Datum: column axis and the arm's lower end; x outward, y back, z up; mm.
- Carries a radial drill's head; slides up a 240 column and clamps to it.
- Guide key: 40 plug, 125° from x, z 200.
- Clamping: M24 screw at z 65, M20 bolt at z 395, both along y at x -175.
- Lift nut: 56 body, 88 flange, at x 0, y 195, against a downward face at z 395.
- Head: 280 kg, occupying x 290 to 1,420. Its rollers need a level track at z 465, y -110 to -82; its gib a 45° dovetail starting at z 260.
- Rack: 20 wide, under z 280, x 380 to 1,260, y -70 to -50.
- End stops at x 272.5 and 1,437.5; control box, 430 x 290, behind x 365, z 300.
- Drill thrust: 8 kN upward at x 1,158, y -200; 10 kN in overload.
- Coolant and chips; 300 a year.

The overload bends the arm and, acting 200 mm in front of the axis, twists it with 10 kN x 0.2 m = 2 kN m. A closed box resists both, so I cast it in iron on cores, with walls of about 12 mm. Its underside rises toward the tip, where the bending fades, and its back tapers beyond x 620.

The collar is 475 mm high. The overload acts 1,175 mm from the column's axis, and its 11.8 kN m then presses the collar's ends on the column with about 25 kN each; a shorter collar would press harder. A 4 mm slit between two lugs lets the screws close it.

Track and dovetail belong to the casting; they are milled, hardened and ground, and the bore is honed. Three cells divide the box, each with two 70 mm holes at the back for its core. Behind the track's groove the core steps back, because a straight core would thin the wall there.

The model, in build123d:

```python
"""Arm."""

from collections import namedtuple
from math import atan2, cos, degrees, pi, radians, sin, tan
from build123d import *

RIGHT, BACK, UP = (1, 0, 0), (0, 1, 0), (0, 0, 1)
LEFT, FRONT, DOWN = (-1, 0, 0), (0, -1, 0), (0, 0, -1)
CUT = Mode.SUBTRACT


def polar(r, angle):
    return r * cos(radians(angle)), r * sin(radians(angle))


def facing(at, way=UP, spin=0):
    """A place whose z points along way: for a screw, out of the work."""
    across = RIGHT if way in (UP, DOWN, FRONT, BACK) else BACK if way in (LEFT, RIGHT) else UP
    return Location(Plane(at, x_dir=across, z_dir=way)) * Rot(0, 0, spin)


def circle_of(place, d, count, start=0):
    return [place * Pos(*polar(d / 2, start + 360 * k / count)) for k in range(count)]


PRESS = 0.02
DRAFT, PRINT = 1, 40  # castings: degrees; how far a core stands out
SMALL_R, FOOT_R, CORE_R, BLEND = 3, 4, 6, 8  # their corners: at pads and small pieces, at the foot of ribs, inside, outside
PITCH = {3: 0.5, 4: 0.7, 5: 0.8, 6: 1, 8: 1.25, 10: 1.5, 12: 1.75, 16: 2, 20: 2.5, 24: 3}
CLEAR = {3: 3.4, 4: 4.5, 5: 5.5, 6: 6.6, 8: 9, 10: 11, 12: 13.5, 16: 17.5, 20: 22, 24: 25}
HOSE_D = 15
SPOT = 2
NIPPLE, OIL_HOLE = 6, 3  # DIN 71412 M6
Screws = namedtuple("Screws", "d length places")
SWITCH_H = 30
SWITCH_REACH = 32
SWITCH_SCREWS = Screws(4, 35, [Pos(0, y, SWITCH_H) for y in (-10, 10)])
LINE_FIRST, LINE_STEP = 14, 16  # clamp blocks: the lines lie one above the other
HEAD_LINES = (10, 10, HOSE_D)
HOSE_LINES = (HOSE_D,)


def line_screws(lines):
    height = 2 * LINE_FIRST + LINE_STEP * (len(lines) - 1)
    return Screws(6, 5 * round((height + 10) / 5), [Pos(0, y, height) for y in (-13, 13)])


SHEET = 2
COLLAR_ANGLE = 71
DrawNut = namedtuple("DrawNut", "thread body flange notch_r")
DRAW_NUT_L = 28
DRAW_FLANGE = 6
COLUMN_D = 240
COLUMN_BORE = 210
GUIDE_ANGLE = 125
GUIDE_Z = 200
CAP_BACK = 261
LIFT_XY = (0, 195)
LABEL = 1
TRIP_XY = (-65, 160)
COLLAR_D = 300
COLLAR_H = 475
COLLAR_EDGE = 7
WIPER_H = 16
LUG_END, LUG_HALF, LUG_LOW, LUG_HIGH, SLIT = -222, 55, 15, 452, 4
ARM_END, ARM_TOP, ARM_ROOT_LOW, ARM_TIP_LOW = 1455, 472, 8, 257
ARM_FRONT, ARM_BACK, ARM_TIP_BACK, ARM_KNEE, ARM_WALL = -50, 100, 50, 620, 12
ARM_CELLS = ((140, 614), (626, 1030), (1042, 1441))
WAY_START, WAY_FACE, WAY_LOW, WAY_HIGH, LOWER_WAY, UPPER_WAY, WAY_RECESS = 283, -110, 260, 465, 45, 50, 10
TRACK_W, TRACK_LIP, DOVETAIL, DOVETAIL_LAND = 28, 22, 20, 4
GROOVE_BACK, CORE_RAMP = ARM_FRONT + BLEND + 1, (330, 400)  # the cores step back from the groove behind the track, which keeps a full wall
RUN_OUT, CORE_HOLE, CORE_HOLE_Z, CORE_HOLE_SPAN = 25, 70, 350, 140
ARM_EYES = Screws(16, 27, [Pos(x, 0, ARM_TOP) for x in (176, 828)])  # for eye bolts
EYE_BOSS_D, EYE_BOSS_L = 44, 46
ARM_TAPER = degrees(atan2(ARM_BACK - ARM_TIP_BACK, ARM_END - ARM_KNEE))


def arm_rear(x, z):
    """A place on the arm's back."""
    return Pos(x, ARM_BACK - max(x - ARM_KNEE, 0) * tan(radians(ARM_TAPER)), z) * Rot(0, 0, -ARM_TAPER * (x > ARM_KNEE)) * facing((0, 0, 0), BACK)


ARM_COVERS = [arm_rear(sum(cell) / 2, CORE_HOLE_Z) for cell in ARM_CELLS[1:]]
ARM_COVER_SCREWS = Screws(5, 10, [Pos(x, y, SHEET) for x in (-110, 110) for y in (-40, 40)])
ARM_CLAMP, HOSE_CLAMP = arm_rear(1000, 262), arm_rear(260, 120)
ARM_NIPPLES = [facing((*polar(COLLAR_D / 2, 142), z), (*polar(1, 142), 0)) for z in (70, 405)]
COLLAR_BOLT_X = -175
COLLAR_SCREW_Z = 65
COLLAR_BOLT_Z = 395
COLLAR_SCREW_D = 24
COLLAR_BOLT_D = 20
COLLAR_SCREW = facing((COLLAR_BOLT_X, -LUG_HALF, COLLAR_SCREW_Z), FRONT, COLLAR_ANGLE)
COLLAR_NUT_SIZE, COLLAR_SPOTS = DrawNut(COLLAR_SCREW_D, 32, 48, 22.5), (56, 72)  # spot faces under the screw's head and its nut
COLLAR_NUT = facing((COLLAR_BOLT_X, LUG_HALF - SPOT, COLLAR_SCREW_Z), BACK, 180)
COLLAR_NUT_SCREWS = Screws(6, 16, [Pos(COLLAR_NUT_SIZE.notch_r, 0, DRAW_FLANGE)])
COLLAR_BOLT = facing((COLLAR_BOLT_X, -LUG_HALF, COLLAR_BOLT_Z), FRONT)
SPREADERS = [facing((COLLAR_BOLT_X, -LUG_HALF, z), FRONT) for z in (COLLAR_BOLT_Z - 52, COLLAR_SCREW_Z + 52)]
SPREADER = Screws(16, 70, [Pos(0, 0, 13.6)])
COLLAR_STOP = (18, -24)
STOP_PIN = 10
COLLAR_STOP_PIN = facing((COLLAR_BOLT_X + COLLAR_STOP[0], LUG_HALF - 20, COLLAR_SCREW_Z + COLLAR_STOP[1]), BACK)
INTERLOCK = facing((COLLAR_BOLT_X, LUG_HALF, COLLAR_SCREW_Z + 24 + SWITCH_REACH), BACK, 90)
GUIDE_PLUG, GUIDE_FLANGE, GUIDE_SEAT = 40, (65, 8), 145  # a plug through the collar, whose tongue runs in the column's keyway
GUIDE = facing((*polar(GUIDE_SEAT, GUIDE_ANGLE), GUIDE_Z), (*polar(1, GUIDE_ANGLE), 0))
GUIDE_SCREWS = Screws(6, 20, circle_of(Pos(0, 0, GUIDE_FLANGE[1]), 53, 2))
WIPERS = [Pos(0, 0, COLLAR_H), facing((0, 0, 0), DOWN)]
WIPER_SCREWS = Screws(5, 25, circle_of(Pos(0, 0, WIPER_H - 0.4), 266, 4, 45))
NUT_LUG_H = 80
NUT_LUG_HALF = 50
NUT_LUG_END = 46
LIFT_NUT_D = 56
LIFT_NUT_FLANGE = 16
LIFT_NUT = facing((*LIFT_XY, COLLAR_H - NUT_LUG_H), DOWN)
LIFT_NUT_SCREWS = Screws(8, 30, circle_of(Pos(0, 0, LIFT_NUT_FLANGE), 72, 4, 45))
LIFT_NUT_RIM = 88
LIMIT_T, LIMIT_ZS = 5, (365, 285)  # the limit switches' plate, on the nut's lug; its x runs back from the trip rod
LIMIT_PLATE = facing((TRIP_XY[0] + SWITCH_H / 2 + LIMIT_T, TRIP_XY[1], sum(LIMIT_ZS) / 2), LEFT)
LIMIT_SCREWS = Screws(6, 16, [Pos(x, -106, LIMIT_T) for x in (22, 52)])
BUFFER_T = 25
BUFFER_XS = (272.5, 1437.5)
BUFFER_PAD = 10
BUFFER_SINK = 11
BUFFERS = [facing((x, WAY_FACE + WAY_RECESS, 362), FRONT, spin) for x, spin in zip(BUFFER_XS, (0, 180))]
BUFFER_SCREWS = Screws(10, 30, [Pos(-BUFFER_PAD / 2, y, BUFFER_T - BUFFER_SINK) for y in (-13, 13)])
RACK_MODULE = 2
RACK_START = 380
RACK_W = 20
RACK_FIRST = 1.3
RACK = Pos(RACK_START, ARM_FRONT - RACK_W / 2, WAY_LOW)
RACK_SCREWS = Screws(6, 20, [facing((RACK_FIRST + (2.5 + 27 * k) * pi * RACK_MODULE, 0, 10), DOWN) for k in range(6)])  # each through a tooth
PLATE_ANGLE = -95
DATA_SCREWS = Screws(3, 6, [facing((*polar(COLLAR_D / 2 + LABEL, PLATE_ANGLE + a), z), (*polar(1, PLATE_ANGLE + a), 0))
                            for a in (-35.5, 35.5) for z in (317, 428)])
BOX_SHEET = 1.5
BOX = facing((365, ARM_BACK, 300), BACK, 180)
PILLARS = Screws(6, 10, [Pos(x, y, BOX_SHEET) for x in (-197, 197) for y in (-127, 127)])
RAILS, RAIL_L, RAIL_END = [Pos(0, y, BOX_SHEET) for y in (65, -60)], 400, 7
RAIL_SCREWS = Screws(5, 10, [rail * Pos(side * (RAIL_L / 2 - RAIL_END), 0, 1) for rail in RAILS for side in (-1, 1)])
BOX_EARTH = Pos(165, 120, BOX_SHEET) * Rot(0, 0, 180)
LUG_T, TOOTHED_WASHER = 1, 0.7
EARTH_BOLT = Screws(6, 12, [Pos(0, 0, LUG_T + TOOTHED_WASHER)])


def outline(points, plane=Plane.XY, r=0):
    with BuildSketch(plane) as sketch:
        Polygon(*points, align=None)
        if r:
            fillet(sketch.vertices(), r)
    return sketch.sketch


def prism(points, plane, start, end, mode=Mode.ADD, r=0):
    extrude(outline(points, plane.offset(start), r), end - start, dir=plane.z_dir, mode=mode)


def corners(u0, u1, v0, v1):
    return [(u0, v0), (u1, v0), (u1, v1), (u0, v1)]


def block(x0, x1, y0, y1, z0, z1, mode=Mode.ADD, r=0, on=Location()):
    """A box between planes; r rounds its edges along z."""
    prism(corners(x0, x1, y0, y1), Plane(on), z0, z1, mode, r)


def boss(d, z0, z1, *places, mode=Mode.ADD):
    """A cylinder from z0 to z1 of each place."""
    with Locations(*(place * Pos(0, 0, (z0 + z1) / 2) for place in places or [Location()])):
        Cylinder(d / 2, abs(z1 - z0), mode=mode)


def bore(d, z0, z1, *places):
    boss(d, z0, z1, *places, mode=CUT)


def revolved(profile, mode=Mode.ADD, on=Location()):
    """A body of revolution about z from (diameter, z) corners."""
    revolve(on * outline([(d / 2, z) for d, z in profile], Plane.XZ), Axis.Z.located(on), mode=mode)


def turned(start, *steps, mode=Mode.ADD, on=Location()):
    """A stepped shaft or bore from z = start; each step is (diameter, z at its end)."""
    profile, z = [(0, start)], start
    for d, end in steps:
        profile += [(d, z), (d, end)]
        z = end
    revolved([*profile, (0, z)], mode, on)


def cored(points, plane, start, end):
    """A core: a prism with all its edges rounded."""
    with BuildPart() as core:
        prism(points, plane, start, end)
        fillet(core.edges(), CORE_R)
    return core.part


def blend(r=FOOT_R):
    """Rounds the seams where the last feature met the body."""
    fillet(edges(Select.NEW), r)


def drafted(points, plane, *lengths, mode=Mode.ADD, r=0):
    """A cast shape that narrows from its parting plane, so far to either side."""
    with BuildPart() as halves:
        for length in lengths:
            face = outline(points, plane, r).face()
            extrude(face if length > 0 else -face, abs(length), taper=DRAFT)
    add(halves.part, mode=mode)


def nipple_hole(depth, *places, duct=OIL_HOLE):
    bore(NIPPLE, -9, 0, *places)
    bore(duct, -depth, 0, *places)


def tapped(screws, on=Location(), past=3):
    """Threads for the screws, so many pitches deeper than their tips."""
    bore(screws.d, -screws.length - past * PITCH[screws.d], 0, *(on * place for place in screws.places))


def arm_side(x0, x1, inset=0):
    """The beam as seen from the front."""
    low = [ARM_ROOT_LOW + (ARM_TIP_LOW - ARM_ROOT_LOW) * x / ARM_END + inset for x in (x0, x1)]
    return [(x0, low[0]), (x1, low[1]), (x1, ARM_TOP - inset), (x0, ARM_TOP - inset)]


def arm_skin(stock=0):
    """The outside as cast, parted at y = 0, with stock on the ways and on the tip."""
    recess, end, nut_end = WAY_FACE + WAY_RECESS, ARM_END + stock, LIFT_XY[1] + NUT_LUG_END
    tip_back = arm_rear(end + 3, 0).position.Y
    with BuildPart() as beam:
        drafted(arm_side(0, end + 3), Plane.XZ, -ARM_FRONT + 10, -ARM_BACK - 10)
        prism([(0, ARM_FRONT), (end + 3, ARM_FRONT), (end + 3, tip_back), (ARM_KNEE, ARM_BACK), (0, ARM_BACK)], Plane.XY, 0, COLLAR_H, Mode.INTERSECT)
        fillet([edge for edge in beam.edges() if edge.length > COLLAR_H and abs(edge.center().Y) > 1], BLEND)
    with BuildPart() as clamp_lug:
        drafted(corners(LUG_END, -100, LUG_LOW, LUG_HIGH), Plane.XZ, LUG_HALF, -LUG_HALF, r=10)
        fillet([edge for end in (0, -1) for edge in clamp_lug.edges().group_by(Axis.Y)[end]], FOOT_R)
    with BuildPart() as nut_lug:
        drafted(corners(-NUT_LUG_HALF, NUT_LUG_HALF, COLLAR_H - NUT_LUG_H - 5, COLLAR_H - 12), Plane.XZ.offset(-ARM_BACK), ARM_BACK - nut_end)
        fillet(nut_lug.edges().filter_by(Axis.Z).group_by(Axis.Y)[-1], 20)
    with BuildPart() as part:
        boss(COLLAR_D, 0, COLLAR_H, Rot(0, 0, -90))
        fillet(part.edges().filter_by(GeomType.CIRCLE), COLLAR_EDGE)
        for limb, r in ((nut_lug, SMALL_R), (clamp_lug, CORE_R), (beam, FOOT_R)):
            add(limb.part)
            blend(r)
        prism([(ARM_FRONT + 11, WAY_LOW - 10), (ARM_FRONT, WAY_LOW - 10), (ARM_FRONT, WAY_LOW + 5), (recess, WAY_LOW + 7), (recess, WAY_HIGH - 32),
               (ARM_FRONT + 10, ARM_TOP - 3)], Plane.YZ, 90, WAY_START + 5, r=5)
        drafted(corners(WAY_START - 1, end + 1.5, WAY_LOW - 1.5, WAY_HIGH + 1.5 + stock), Plane.XZ.offset(-ARM_FRONT - BLEND), ARM_FRONT + BLEND - WAY_FACE + stock)
        prism([(WAY_FACE - WAY_RECESS, WAY_LOW + LOWER_WAY - 2), (recess, WAY_LOW + LOWER_WAY + 2), (recess, WAY_HIGH - UPPER_WAY - 2),
               (WAY_FACE - WAY_RECESS, WAY_HIGH - UPPER_WAY + 2)], Plane.YZ, WAY_START - 5, end + 5, CUT, r=3)
    return part.part


def arm_rooms():
    """Three cored cells, each open at the back"""
    with BuildPart() as part:
        for x0, x1 in ARM_CELLS:
            with BuildPart(mode=Mode.PRIVATE) as cell:
                prism(arm_side(x0, x1, ARM_WALL + 1), Plane.XZ, -ARM_BACK, -ARM_FRONT - ARM_WALL)
                prism([(x0, ARM_FRONT), (x1, ARM_FRONT), *((x, arm_rear(x, 0).position.Y - ARM_WALL) for x in (x1, x0))], Plane.XY, 0, COLLAR_H, Mode.INTERSECT)
                prism([(ARM_FRONT + ARM_WALL, CORE_RAMP[0]), (GROOVE_BACK + ARM_WALL, CORE_RAMP[1]), (GROOVE_BACK + ARM_WALL, COLLAR_H),
                       (ARM_FRONT + ARM_WALL, COLLAR_H)], Plane.YZ, x0, x1, CUT)
                fillet(cell.edges(), BLEND)
            add(cell.part)
            add(cored(corners(WAY_FACE + WAY_RECESS + 22, 0, WAY_LOW + DOVETAIL + 25, WAY_HIGH - TRACK_LIP - 22), Plane.YZ, x0 + 10, x1 - 10))
            boss(CORE_HOLE, 0, ARM_BACK + PRINT, *core_holes(x0, x1))
        bore(EYE_BOSS_D, -EYE_BOSS_L, 0, *ARM_EYES.places)
        blend(SMALL_R)
    return part.part


def core_holes(x0, x1):
    return [facing(((x0 + x1 + side * CORE_HOLE_SPAN) / 2, 0, CORE_HOLE_Z), BACK) for side in (-1, 1)]


def way_cuts(stock=0):
    """What is milled away above and below the ways, as (y, z) corners: the rollers' track with its lip, and the dovetail."""
    front, lip, neck, land = WAY_FACE - 10, WAY_FACE + TRACK_W + stock, WAY_LOW + DOVETAIL, WAY_FACE + DOVETAIL_LAND + 1.4 * stock
    return ([(front, WAY_HIGH + stock), (lip, WAY_HIGH + stock), (lip, WAY_HIGH - TRACK_LIP), (GROOVE_BACK, WAY_HIGH - TRACK_LIP),
             (GROOVE_BACK, COLLAR_H + 5), (front, COLLAR_H + 5)],
            [(front, WAY_LOW), (land, WAY_LOW), (land + DOVETAIL, neck), (ARM_FRONT, neck), (ARM_FRONT, WAY_LOW - 10), (front, WAY_LOW - 10)])


with BuildPart() as part:
    add(arm_skin())
    for section in way_cuts():
        prism(section, Plane.YZ, WAY_START - RUN_OUT, ARM_END + 10, CUT)
    block(ARM_END, ARM_END + 10, -COLLAR_D, COLLAR_D, 0, COLLAR_H, CUT)
    bore(COLUMN_D, 0, COLLAR_H)
    block(LUG_END - 1, 0, -SLIT / 2, SLIT / 2, 0, COLLAR_H, CUT)
    turned(-2 * LUG_HALF, (CLEAR[COLLAR_SCREW_D], -SPOT), (COLLAR_SPOTS[0], 10), mode=CUT, on=COLLAR_SCREW)
    turned(-DRAW_NUT_L - 1, (COLLAR_NUT_SIZE.body, 0), (COLLAR_SPOTS[1], 10), mode=CUT, on=COLLAR_NUT)
    tapped(COLLAR_NUT_SCREWS, COLLAR_NUT)
    bore(CLEAR[COLLAR_BOLT_D], -2 * LUG_HALF, 0, COLLAR_BOLT)
    bore(SPREADER.d, -LUG_HALF, 3, *SPREADERS)
    bore(STOP_PIN - PRESS, 0, 20, COLLAR_STOP_PIN)
    turned(-NUT_LUG_H, (LIFT_NUT_D, 0), (LIFT_NUT_RIM + 1, 10), mode=CUT, on=LIFT_NUT)
    block(-NUT_LUG_HALF - 10, LIMIT_PLATE.position.X, COLLAR_D / 2 + 1, CAP_BACK, COLLAR_H - NUT_LUG_H - 10, COLLAR_H, CUT)
    turned(COLUMN_BORE / 2 - GUIDE_SEAT, (GUIDE_PLUG, 0), (GUIDE_FLANGE[0] + 1, 10), mode=CUT, on=GUIDE)
    nipple_hole((COLLAR_D - COLUMN_D) / 2 + 1, *ARM_NIPPLES)
    for screws, places in ((GUIDE_SCREWS, [GUIDE]), (DATA_SCREWS, [Location()]), (ARM_EYES, [Location()]), (LIFT_NUT_SCREWS, [LIFT_NUT]),
                           (WIPER_SCREWS, WIPERS), (BUFFER_SCREWS, BUFFERS), (RACK_SCREWS, [RACK]), (LIMIT_SCREWS, [LIMIT_PLATE]), (SWITCH_SCREWS, [INTERLOCK])):
        for place in places:
            tapped(screws, place)
    for screws, place in ((PILLARS, BOX), (RAIL_SCREWS, BOX), (EARTH_BOLT, BOX * BOX_EARTH), (line_screws(HEAD_LINES), ARM_CLAMP),
                          (line_screws(HOSE_LINES), HOSE_CLAMP), *((ARM_COVER_SCREWS, cover) for cover in ARM_COVERS)):
        tapped(screws, place, past=8)
    add(arm_rooms(), mode=CUT)

result = part.part
```
